Please design the arm that carries one motor of a quadcopter. Datum: the axis of the screw that joins it to the opposite arm, x outward, y rearward, z up from the arm's underside.

- Motor axis at (92, 42): four M3 on a 16 mm circle, the square turned 40°. The shaft clip needs an 8 mm opening.
- Body: an upright plate from x 19 to 25, with M3 threads at (22, −8) and (22, −44). A step in it stands at y −49.2.
- The opposite arm's tongue, 8 mm wide, fills z 0 to 3 within 6 mm of the datum, under a shared M3 screw.
- At the plate it must be 6 mm thick. A camera mount must lift out past the arm: it reaches x 22 from y −17.5 to −36.5, and x 25 from y −21 to −33.

The rotor lifts with 20 N. Crashes knock the tip from any side. Keep it light. Outdoor use, 600 a year.

The rotor's 20 N acts 70 mm outboard of the body screws, so up to 1,400 N·mm reaches the joint with the opposite arm. That joint is a half lap, 8 mm wide and 3 mm thick, less a 3.1 mm screw hole: 1,400 / (4.9 × 3² / 6) = 190 MPa. 7075-T6, with a yield near 500, carries this and still allows thin walls.

A 9.5 mm beam runs to the motor at 40°. A brace, 4 mm wide and thinned to 4 mm from both faces, returns to the second body screw, so that a knock from front or rear meets a triangle with a 36 mm base.

To save mass, bays 5 mm deep are cut in the underside, leaving a 1 mm skin. The ribs between them slant, because straight ones would do little against twist. A window lightens the pad's tip.

It is routed from 6 mm plate from both faces, since the brace is stepped on both. Inside corners keep a radius for the cutter.

CAD program (CadQuery, mm):

```python
"""Arm. The counter arm is fitted turned over, and so has its bays in the other face."""

import math
import cadquery as cq

MOTOR_X, MOTOR_Y = 92, 84
ARM_T = 6
LAP_Y, ROOT_Y, BRACE_Y = 42, 34, -2  # screws of a rear arm; the front arms mirror them
SIDE_X, SIDE_T = 19, 6
SCREW_X = SIDE_X + SIDE_T / 2
ARM_ANGLE, BEAM_W, PAD_W = 40, 9.5, 17.5
PAD_BOX = (-11, -12.5, 11, 14.5)  # the pad's shoulders and tip, from the motor's axis
MOTOR_PCD, MOTOR_HOLE, MOTOR_RELIEF = 16, 3.1, 8  # 22xx to 25xx motor base: 4 x M3 on a 16 mm circle
TIP_WINDOW = [(9, 12.5), (4.6, 12.5), (2.1, 10.4), (9, 3.5)]
TONGUE_W, LAP_HALF, LAP_PLAY = 8, 6, 0.2
LINK_IN, LINK_OUT, ARM_END = 27, 31, -49
BRACE_FOOT, BRACE_ANGLE, BRACE_W, BRACE_STEP = 26, 58.5, 4, 1
ROUTED_R, MILLED_R = 0.9, 1.6
BAY_STATIONS = [(-86, 2.4), (-70, 2.6), (-55, 3.1), (-40, 3.5), (-25, 3.6), (-8, 3.6)]  # from the motor along the beam, and the half width there
BAY_DEEP, RIB_W, RIB_LEAN = 5, 1.4, 3.2
TONGUE_BAY = [(7.5, -2.7), (23.5, -2.7), (21, 2.7), (7.5, 2.7)]


def outline(corners, radius=0):
    """A closed outline through the corners, each rounded by its own radius or by the common one."""
    points = [c[:2] for c in corners]
    shape = cq.Sketch().polygon([*points, points[0]])
    for c in corners:
        if r := c[2] if len(c) > 2 else radius:
            shape = shape.reset().vertices(cq.selectors.NearestToPointSelector((*c[:2], 0))).fillet(r)
    return shape.reset()


def crossing(p, a, q, b):
    """Where the line through p at angle a meets the line through q at angle b."""
    a, b = math.radians(a), math.radians(b)
    along = ((q[0] - p[0]) * math.sin(b) - (q[1] - p[1]) * math.cos(b)) / math.sin(b - a)
    return p[0] + along * math.cos(a), p[1] + along * math.sin(a)


def beside(p, angle, distance):
    """The point that lies so far to the left of p, looking along angle."""
    return p[0] - distance * math.sin(math.radians(angle)), p[1] + distance * math.cos(math.radians(angle))


MOTOR = (MOTOR_X, MOTOR_Y - LAP_Y)
ARM_SCREWS = [(0, 0), (SCREW_X, ROOT_Y - LAP_Y), (SCREW_X, BRACE_Y - LAP_Y)]


def on_beam(side, point, angle):
    """Where a line meets the line that runs so far left of the beam's middle."""
    return crossing(beside(MOTOR, ARM_ANGLE, side), ARM_ANGLE, point, angle)


LINK_TOP = on_beam(-BEAM_W / 2, (LINK_OUT, 0), 90)
BRACE_TIP = on_beam(-BEAM_W / 2, (BRACE_FOOT, ARM_END), BRACE_ANGLE)


def arm_outline():
    low, high = (MOTOR[0] + PAD_BOX[0], MOTOR[1] + PAD_BOX[1]), (MOTOR[0] + PAD_BOX[2], MOTOR[1] + PAD_BOX[3])
    tip, half, heel = LAP_PLAY - LAP_HALF, TONGUE_W / 2, (28, -1.8)
    return outline([
        (tip, -half, 0.5), (SIDE_X - 2, -half), (SIDE_X, -half - 2), (SIDE_X, -13), (LINK_IN, -22.7), (LINK_IN, -36.3), (SIDE_X, -41.5),
        (SIDE_X, ARM_END, 0.5), (BRACE_FOOT, ARM_END, 0.5), BRACE_TIP, on_beam(-BEAM_W / 2, low, 0), on_beam(-PAD_W / 2, low, 0), on_beam(-PAD_W / 2, high, 90),
        (*high, 2.5), on_beam(PAD_W / 2, high, 0), on_beam(PAD_W / 2, low, 90), on_beam(BEAM_W / 2, low, 90), on_beam(BEAM_W / 2, heel, 0),
        heel, (23.2, half, 0.5), (tip, half, 0.5)], 1.6)


def arm_windows():
    inner = beside((BRACE_FOOT, ARM_END), BRACE_ANGLE, BRACE_W)
    brace = outline([crossing(inner, BRACE_ANGLE, (LINK_OUT, 0), 90), on_beam(-BEAM_W / 2, inner, BRACE_ANGLE), (*LINK_TOP, 2)], ROUTED_R)
    return brace, outline([(MOTOR[0] + x, MOTOR[1] + y) for x, y in TIP_WINDOW], ROUTED_R)


def brace_step():
    """The brace is thinned from both faces, between the link and the beam."""
    far = BRACE_TIP[0] + 6
    return outline([(LINK_OUT, ARM_END), (far, ARM_END), on_beam(-BEAM_W / 2, (far, 0), 90), (*LINK_TOP, 2)])


def arm_bays():
    bays, last = [outline(TONGUE_BAY, MILLED_R)], len(BAY_STATIONS) - 2
    for k, ((a, half_a), (b, half_b)) in enumerate(zip(BAY_STATIONS, BAY_STATIONS[1:])):
        a, b, lean_a, lean_b = a + RIB_W / 2, b - RIB_W / 2, (-1) ** k * RIB_LEAN * (k > 0), (-1) ** k * RIB_LEAN * (k < last)
        corners = [(a - lean_a, -half_a), (b + lean_b, -half_b), (b - lean_b, half_b), (a + lean_a, half_a)]
        bays.append(outline(corners, MILLED_R).moved(cq.Location((*MOTOR, 0), (0, 0, ARM_ANGLE))))
    return bays


turned = False

arm = cq.Workplane("XY").placeSketch(arm_outline()).extrude(ARM_T)
for window in arm_windows():
    arm = arm.cut(cq.Workplane("XY").placeSketch(window).extrude(ARM_T))
for z in (0, ARM_T - BRACE_STEP):
    arm = arm.cut(cq.Workplane("XY", origin=(0, 0, z)).placeSketch(brace_step()).extrude(BRACE_STEP))
for bay in arm_bays():
    arm = arm.cut(cq.Workplane("XY", origin=(0, 0, ARM_T - BAY_DEEP if turned else 0)).placeSketch(bay).extrude(BAY_DEEP))
arm = arm.cut(cq.Workplane("XY").box(2 * LAP_HALF, 2 * TONGUE_W, ARM_T))  # half lap

motor = cq.Workplane("XY", origin=(*MOTOR, 0))
arm = (
    arm.cut(motor.circle(MOTOR_RELIEF / 2).extrude(ARM_T))
    .cut(motor.polarArray(MOTOR_PCD / 2, ARM_ANGLE + 45, 360, 4).circle(MOTOR_HOLE / 2).extrude(ARM_T))
    .cut(cq.Workplane("XY").pushPoints(ARM_SCREWS).circle(MOTOR_HOLE / 2).extrude(ARM_T))
)

result = arm
```
